A 58 mm encoder at the back of a servo motor has to survive 15 g shocks, which put 55 N on its mount. Design the piece between the encoder and its rubber buffers.

Datum: the face that rests on the buffers, z rearward, on the axis. Three buffers carry M4 studs, 10 mm long, on radius 35 mm at 0, 120 and 240°. The encoder sits on the rear face with a 49.95 mm pilot, 4 mm long, and is held by three clamps whose M3 screws stand on radius 33 mm at 60, 180 and 300°.

Around it is a 90 mm bore in the cover, which slides on last like a cap over a piston. An O-ring, 87 × 1.5 mm, should centre the mount there at about 800 N/mm, with sideways travel limited to 0.2 mm. Expect 80 °C. Yearly need: 1,500.

The encoder and the O-ring must share one axis, so I turn the carrier from 6061-T6 tube: a ring 4.5 mm thick with a 50 mm bore for the pilot, which ends 0.5 mm short of the front face.

The rim is 89.7 mm across, so it meets the cover after 0.15 mm. At the estimated ring stiffness, 55 N moves it by 0.069 mm, so a 15 g shock should stay on rubber; that is to be tested.

The groove is 2 mm wide with its floor at radius 43.8 mm. It leaves 1.2 mm for the 1.5 mm cord, a squeeze of 20%.

Three 4.5 mm holes take the buffer studs, and three M3 threads, tapped right through, take the clamp screws. One more 4.5 mm hole, at 30°, is a vent: the O-ring would otherwise trap air in the cover as it slides on.

CAD program (build123d, mm):

```python
"""Encoder carrier."""

import math
from build123d import *

EDGE = 0.5
CLEARANCE = {2.5: 2.9, 3: 3.4, 4: 4.5, 5: 5.5, 6: 6.6}
THIRDS = (0, 120, 240)
BUFFER_R = 35
CARRIER_SEAT_D = 90
CARRIER_PLAY = 0.3
CARRIER_D = CARRIER_SEAT_D - CARRIER_PLAY
CARRIER_T = 4.5
CARRIER_GROOVE_R, CARRIER_GROOVE = CARRIER_SEAT_D / 2 - 1.2, (CARRIER_T / 2 - 1, CARRIER_T / 2 + 1)
CARRIER_VENT_D, CARRIER_VENT_ANGLE = 4.5, 30  # lets the air out of the cover as it goes on
ENCODER_PILOT = (50, 4)
SYNCHRO_R = 33
SYNCHRO_ANGLES = [60 + a for a in THIRDS]


def polar(radius, angle):
    return radius * math.cos(math.radians(angle)), radius * math.sin(math.radians(angle))


def around(radius, angles, z=0):
    """Places on a circle, each with its x pointing outward."""
    return [Location((*polar(radius, a), z), (0, 0, a)) for a in angles]


def outline(points, plane=Plane.XY):
    """A closed sketch of lines, with an arc in each corner that has a radius."""
    if sum(a[0] * b[1] - a[1] * b[0] for a, b in zip(points, points[1:] + points[:1])) < 0:  # counterclockwise, so that it faces up
        points = points[::-1]
    corners, runs = [Vector(*p[:2]) for p in points], []
    with BuildSketch(plane) as drawn:
        with BuildLine():
            for k, corner in enumerate(corners):
                ends = [corner, corner]
                if len(points[k]) > 2:
                    back, on = [(corners[(k + step) % len(corners)] - corner).normalized() for step in (-1, 1)]
                    half, radius = math.acos(back.dot(on)) / 2, points[k][2]
                    ends = [corner + way * (radius / math.tan(half)) for way in (back, on)]
                    ThreePointArc(ends[0], corner + (back + on).normalized() * (radius / math.sin(half) - radius), ends[1])
                runs.append(ends)
            for (_, start), (end, _) in zip(runs, runs[1:] + runs[:1]):
                Line(start, end)
        make_face()
    return drawn.sketch


def section(points):
    return outline(points, Plane.XZ)


def band(r0, r1, z0, z1, *rounding):
    return section([(r, z, *rounding) for r, z in ((r0, z0), (r1, z0), (r1, z1), (r0, z1))])


def make_ring(inner, outer, length):
    with BuildPart() as ring:
        revolve(band(inner / 2, outer / 2, 0, length), Axis.Z)
    return ring.part


def disc(inner, outer, length, edge=EDGE):
    """A turned ring with all four edges broken."""
    with BuildPart() as ring:
        add(make_ring(inner, outer, length))
        chamfer(ring.edges().filter_by(GeomType.CIRCLE), edge)
    return ring.part


with BuildPart() as carrier:
    add(disc(ENCODER_PILOT[0], CARRIER_D, CARRIER_T))
    revolve(band(CARRIER_GROOVE_R, CARRIER_D, *CARRIER_GROOVE), Axis.Z, mode=Mode.SUBTRACT)
    with Locations(*around(BUFFER_R, [CARRIER_VENT_ANGLE])):
        Hole(CARRIER_VENT_D / 2)
    with Locations(*around(BUFFER_R, THIRDS)):
        Hole(CLEARANCE[4] / 2)
    with Locations(*around(SYNCHRO_R, SYNCHRO_ANGLES)):
        Hole(3 / 2)

result = carrier.part
```
